An odometer wheel on a floor-measuring trolley needs its tread, 40 a year. The aluminium hub is 65 mm in diameter and 24 mm wide, with a rib round its middle: 72 mm in diameter, 13 mm wide on top, with flanks of 45 degrees. The rib's top is knurled and primed. The finished wheel must measure 75 mm to stand level with the others. An encoder turns its rotation into distance, so the rolling diameter has to be constant and the tread must never creep on the hub. The trolley also reads tilt to thousandths of a degree, so the tread should hardly sink when its load changes by about 5 N. It rolls on dusty, sometimes wet concrete.

Distance is only as good as the diameter: 0.1 mm on 75 mm is 0.13 percent, or nearly 7 mm in 5 m. A loose or glued-on ring would not run true enough, so I mould the tread straight onto the finished hub and true it there to 0.02 mm. Thermoplastic polyurethane of 95 Shore A is hard for a tread, wears well on concrete and still grips.

Over the rib it is only 1.5 mm thick, so there is little material to squash under the 5 N. At the sides it reaches down to the hub and wraps the rib's flanks, which keeps it from walking off sideways. The knurl and primer on the rib's top keep it from creeping round.

The tread is crowned by 0.5 mm in radius from middle to edge. A flat one could touch the floor on either edge as the ground slopes, and its rolling diameter would wander. Rounded shoulders of 4 mm take away the sharp edges that would chip first.

CAD program (CadQuery, mm):

```python
"""Rear tyre."""

import cadquery as cq

WHEEL_D = 75
RIB_D, RIB_INSET = 72, 2  # a rib round each hub keeps the tread thin where it meets the floor, so that the hand's force does not pitch the body
TREAD_CROWN, TREAD_SHOULDER = 0.5, 4
REAR_WHEEL_W = 24
REAR_HUB_D = 65


def rib_top(hub_d, width):
    """Half the width of the rib's top, between flanks of 45 degrees."""
    return width / 2 - RIB_INSET - (RIB_D - hub_d) / 2


def tyre_key(hub_d, width):
    """The rib round a hub that the tread is moulded over. Its top is knurled and primed, so that the tread cannot creep round"""
    foot, top = width / 2 - RIB_INSET, rib_top(hub_d, width)
    return (
        cq.Workplane("XZ")
        .polyline([(hub_d / 2, -foot), (RIB_D / 2, -top), (RIB_D / 2, top), (hub_d / 2, foot)])
        .close()
        .revolve(360, (0, 0, 0), (0, 1, 0))
    )


hub_d = REAR_HUB_D
width = REAR_WHEEL_W

edge = WHEEL_D / 2 - TREAD_CROWN
section = (
    cq.Sketch()
    .arc((edge, -width / 2), (WHEEL_D / 2, 0), (edge, width / 2))
    .segment((edge, width / 2), (hub_d / 2, width / 2))
    .segment((hub_d / 2, width / 2), (hub_d / 2, -width / 2))
    .segment((hub_d / 2, -width / 2), (edge, -width / 2))
    .assemble()
    .vertices(">X")
    .fillet(TREAD_SHOULDER)
    .reset()
)
tread = (
    cq.Workplane("XZ")
    .placeSketch(section)
    .revolve(360, (0, 0, 0), (0, 1, 0))
    .cut(tyre_key(hub_d, width))
)

result = tread
```
